Two of these stand side by side in a robot's wrist, 90 mm apart, and pass a drive from one to the other at equal speed, each with a bought bevel gear at its inner end. Measured along the axis from the bevel gears' common point, the bevel gear (18 teeth of module 2, 7 mm wide, 12 mm bore, 4 mm key) lies from 12 to 30 mm with its bore from 15 mm, a spacer reaches to 34, two double-row ball bearings 12 x 32 x 16 fill 34 to 66, and the gear room runs from 76 to 91 mm with a radius of 48.5 mm. The torque peaks at 18.4 N m, in grease; 600 a year.

Equal speed at 90 mm between axes means equal gears: 45 teeth of module 2, 94 mm over the tips, which leaves 1.5 mm to the wall. The room is 15 mm deep. A 10 mm wide gear from 78 to 88 mm uses it with running gaps, but leaves no space for an end screw. So gear and shaft are one piece.

The shaft is 12 mm for bevel gear and bearings and steps up to 17 mm at 66 mm, where the bearings' inner rings stop. The gear's middle overhangs that of the last bearing by 25 mm. Its tooth load is 18.4/0.045 = 410 N, which on this lever bends the 12 mm section to about 60 MPa. The bevel gear bends it harder: its teeth take 18.4/0.0155 = 1190 N at their mean radius, 26.5 mm from the middle of the first bearing, which makes about 185 MPa there. With 54 MPa of torsion that comes to about 210 MPa, and the steel's core yields at some 600. But the shaft turns, so the bending alternates, and fatigue decides: smooth, the steel bears about 500 MPa of it, a pressed bearing ring divides that by up to 2.7, and the hardened case gives back at least a fifth. That leaves 500/2.7 x 1.2 = 220 MPa against the 185 at peak torque, which holds, but with little to spare.

The key seat is 2.5 mm deep and centred at 23 mm, under the bevel gear's hub. I turn the blank from 16MnCr5, mill the seat, hob the teeth, case-harden and superfinish, and grind the journal.

The model, in CadQuery:

```python
"""Cross shaft."""

import math
import cadquery as cq

LEAD_IN = 0.5
FIT = 0.04  # keeps the key seat's corner diameter just under its width, so that the corners can be rounded


def polar(radius, degrees):
    return radius * math.cos(math.radians(degrees)), radius * math.sin(math.radians(degrees))


BACKLASH = 0.12
MODULE = 2
CROSS_TEETH = 45
SHAFT_D = 12
SHAFT_KEY = 4
KEY_LONG = 12
KEY_SUNK = 2.5
SMALL_KEY_AT = 23
CROSS_BEARING_AT, CROSS_GEAR_AT, CROSS_WIDE = 34, 78, 10
BEARING_WIDE = 16


def tooth_angle(module, teeth, radius, backlash=BACKLASH):
    """Half the angle that an involute tooth of 20 degrees takes up at a radius."""
    pitch = module * teeth / 2
    roll = [math.acos(min(1, pitch * math.cos(math.radians(20)) / r)) for r in (pitch, radius)]
    return math.degrees((math.pi * module / 2 - backlash) / (2 * pitch) + math.tan(roll[0]) - roll[0] - math.tan(roll[1]) + roll[1])


def spur_teeth(blank, module, teeth, start, end):
    """Cuts the gaps into a turned blank; a tooth stands on +x."""
    pitch = module * teeth / 2
    root, tip = pitch - 1.25 * module, pitch + 1.1 * module
    foot = max(root + 0.1, pitch * math.cos(math.radians(20)))
    left, right = ([polar(r, side * (180 / teeth - tooth_angle(module, teeth, r))) for r in (root, foot, pitch, tip)] for side in (1, -1))
    gap = (
        cq.Workplane("XY", origin=(0, 0, start))
        .moveTo(*left[1])
        .lineTo(*left[0])
        .lineTo(*right[0])
        .lineTo(*right[1])
        .threePointArc(right[2], right[3])
        .lineTo(tip + 1, 0)
        .lineTo(*left[3])
        .threePointArc(left[2], left[1])
        .close()
        .extrude(end - start)
        .val()
    )
    gaps = cq.Workplane("XY").polarArray(0, 180 / teeth, 360, teeth).eachpoint(lambda place: gap.moved(place))
    return blank.cut(gaps)


start, shoulder, end = 15, CROSS_BEARING_AT + 2 * BEARING_WIDE, CROSS_GEAR_AT + CROSS_WIDE
shaft_r, collar_r, tip_r = SHAFT_D / 2, 17 / 2, MODULE * (CROSS_TEETH + 2) / 2

shaft = (
    cq.Workplane("XZ")
    .polyline([
        (0, start),
        (shaft_r - LEAD_IN, start),
        (shaft_r, start + LEAD_IN),
        (shaft_r, shoulder),
        (collar_r, shoulder),
        (collar_r, CROSS_GEAR_AT),
        (tip_r, CROSS_GEAR_AT),
        (tip_r, end - LEAD_IN),
        (tip_r - LEAD_IN, end),
        (0, end),
    ])
    .close()
    .revolve(360, (0, 0, 0), (0, 1, 0))
)
shaft = spur_teeth(shaft, MODULE, CROSS_TEETH, CROSS_GEAR_AT, end)

key_seat = (
    cq.Workplane("YZ", origin=(shaft_r - KEY_SUNK, 0, SMALL_KEY_AT))
    .rect(SHAFT_KEY, KEY_LONG + 0.2)
    .extrude(KEY_SUNK + 1)
    .edges("|X")
    .fillet((SHAFT_KEY - FIT) / 2)
)

result = shaft.cut(key_seat)
```
